- A bumper's post rises through a slot in a robot's floor. This part keeps the dirt and water that come up the slot away from the electronics beside it.
- Datum: floor surface; post's front face at rest, with distances rearward.
- Post: 12 mm wide, 10 long, 23 high; it moves 4 mm rearward and must never rub.
- Slot: 13 wide, from 0 to 14.
- Behind the post stands a block, 13 wide and 25 high, with its front face at 17. It is screwed to the floor, and an 8.3 mm hole for the 8 mm switch runs right through it. Its screw ears begin at 21.
- A spring and a switch plunger run from the block to the post, so the space between must stay open.
- The robot is to reach IP54; the slot itself is open to road spray.
- Two in each robot: 600 a year.

The block stands across the rear, so the cover only needs a front, two sides and a roof. But spray can still pass under the block's foot and round the switch in its hole, so both must be bedded in sealant when they are fitted. It is a small hood, open below and behind, that slips over the post and 3 mm onto the block. It stops 1 mm short of the block's ears.

Inside it is 14 mm wide and 25 mm high, and outside it is 18 mm wide. Set centrally, that leaves the post 1 mm on each side and 2 mm above, and the block 0.5 mm on each side for sealant. The slot lets the post shift 0.5 mm sideways, which still leaves it 0.5 mm, and sintered parts can be 0.3 mm out. An inside of 13.2 mm would be too narrow: it would leave a shifted post 0.1 mm, and the block 0.1 mm on each side. The post might then rub, and the hood might not go over the block. The front wall stands 0.5 mm ahead of the post at rest, and the post only moves away from it.

The walls are 2 mm thick, and their feet give the sealant a seat on the floor along three sides of the slot. The two front corners are rounded by 2 mm.

It is sintered in PA12, which needs no tool. Sintered nylon can be porous, so its tightness against spray is to be tested.

The model, in build123d:

```python
"""Slot cover. Bedded in sealant on the floor and on the switch block, over the bumper's post: it shuts the slot off from the electronics.

The floor's surface is at z = 47, and the post's front face at rest at y = -139; +y is rearward, and x = 0 is the post's middle.
"""

from build123d import *

FLOOR_TOP = 47
POST_W, POST_Y, POST_TOP = 12, (-139, -129), 70
BLOCK_Y = (-122, -107)


def block(xs, ys, zs):
    return Solid.make_box(*(abs(b - a) for a, b in (xs, ys, zs)), Plane((min(xs), min(ys), min(zs))))


half, front, top = POST_W / 2 + 1, POST_Y[0] - 0.5, POST_TOP + 2  # the slot lets the post shift 0.5 sideways
with BuildPart() as cover:
    add(block((-half - 2, half + 2), (front - 2, BLOCK_Y[0] + 3), (FLOOR_TOP, top + 2)))
    fillet(cover.edges().filter_by(Axis.Z).group_by(Axis.Y)[0], 2)
    add(block((-half, half), (front, BLOCK_Y[1]), (FLOOR_TOP, top)), mode=Mode.SUBTRACT)

result = cover.part
```
